Three motor cables and a sensor lead leave a submerged thruster through a round neck, and this part closes the neck and seals them. With the neck's axis and its foot as datum, the neck is 62.9 mm across up to 18.5 mm, then 60.9 mm up to 32 mm. Its groove, 24 to 28 mm up and 56.2 mm across at the floor, holds a 55 × 3 O-ring. An M5 thread for a countersunk screw faces forward, 15.5 mm up. The 14 mm cables rise at (-17, -2.5), (0, 15.5) and (17, 1.5) mm, y to the rear. Each needs an M20 × 1.5 gland 28 mm across; the lead needs an M12 × 1 connector whose cap is 23 mm across, with room for a loop of slack. All of it slides into a 75 mm tube. Sea water stands 5 m deep; 120 a year.

All fittings must share a 75 mm tube, so I place them first. Glands at (-20, -3), (0, 20) and (20, -3) mm and the connector at (0, -22) mm keep about 2 mm or more between each other and stay within 34.2 mm of the axis. That allows a 72 mm body, turned from 6061-T6, anodised and painted.

The 11 mm roof gives the glands their thread. It starts 61 mm up, so 29 mm stay free above the neck. There the cables shift 3 to 5.5 mm sideways, and the sensor lead has its loop.

The 61 mm bore leaves 2.4 mm for the 3 mm O-ring, a squeeze of 20%. On its way down, the screw's side hole would cut a squeezed ring. The lowest 19 mm are therefore opened to 63 mm, where the ring passes freely, and a 20° ramp above then squeezes it. The side screw's head is sunk 0.6 mm under the round surface.

The model, in FreeCAD:

```python
"""Cable spigot."""

import FreeCAD as App
import Part
from FreeCAD import Vector
from math import radians, tan

CLEARANCE = {4: 4.5, 5: 5.5, 6: 6.6, 8: 9.0}
RIM = {4: 0.3, 5: 0.3, 6: 0.3, 8: 0.4}  # straight rim of a DIN 7991 head
SINK = 0.2  # countersunk heads lie this far under the face
LEAD = 0.5  # lead-in and edge chamfer
SPIGOT_D, SPIGOT_H = 72, 72
SPIGOT_BORE, SPIGOT_ROOF = 61, 11
MOUTH_D, MOUTH_H, MOUTH_RAMP = 63, 19, 20  # the side hole passes the O-ring in this wider mouth; a ramp then squeezes the ring
SIDE_SCREW_H, SIDE_SINK = 15.5, 0.6  # the whole rim of its head lies under the round
GLANDS = [(-20, -3), (0, 20), (20, -3)]  # U, V, W
GLAND_THREAD = 20
CONNECTOR_AT = (0, -22)
CONNECTOR_THREAD = 12


def section(*points):
    """A closed (r, z) outline to revolve about Z."""
    corners = [Vector(x, 0, z) for x, z in points]
    return Part.Face(Part.makePolygon(corners + corners[:1]))


def countersink_d(size, sink=SINK):
    return 2 * (size + RIM[size] + sink)


def countersunk(size, depth, sink=SINK):
    """A clearance hole with a 90 degree seat for a DIN 7991 head, going down from z = 0."""
    mouth, bore = countersink_d(size, sink) / 2, CLEARANCE[size] / 2
    outline = section((0, 1), (mouth + 1, 1), (bore, bore - mouth), (bore, -depth), (0, -depth))
    return outline.revolve(Vector(0, 0, 0), Vector(0, 0, 1), 360)


r, bore, mouth, roof, c = SPIGOT_D / 2, SPIGOT_BORE / 2, MOUTH_D / 2, SPIGOT_H - SPIGOT_ROOF, LEAD
outline = section((mouth + 2 * c, 0), (r - c, 0), (r, c), (r, SPIGOT_H - c), (r - c, SPIGOT_H), (0, SPIGOT_H), (0, roof), (bore, roof),
                  (bore, MOUTH_H + (mouth - bore) / tan(radians(MOUTH_RAMP))), (mouth, MOUTH_H), (mouth, 2 * c))
spigot = outline.revolve(Vector(0, 0, 0), Vector(0, 0, 1), 360)

# the drills run 1 mm past both faces of the roof
holes = [Part.makeCylinder(GLAND_THREAD / 2, SPIGOT_ROOF + 2, Vector(x, y, roof - 1)) for x, y in GLANDS]
holes.append(Part.makeCylinder(CONNECTOR_THREAD / 2, SPIGOT_ROOF + 2, Vector(*CONNECTOR_AT, roof - 1)))

side_screw = countersunk(5, 10, SIDE_SINK)
side_screw.Placement = App.Placement(Vector(0, -r, SIDE_SCREW_H), App.Rotation(Vector(1, 0, 0), 90))
holes.append(side_screw)

result = spigot.cut(holes)
Part.show(result)
```
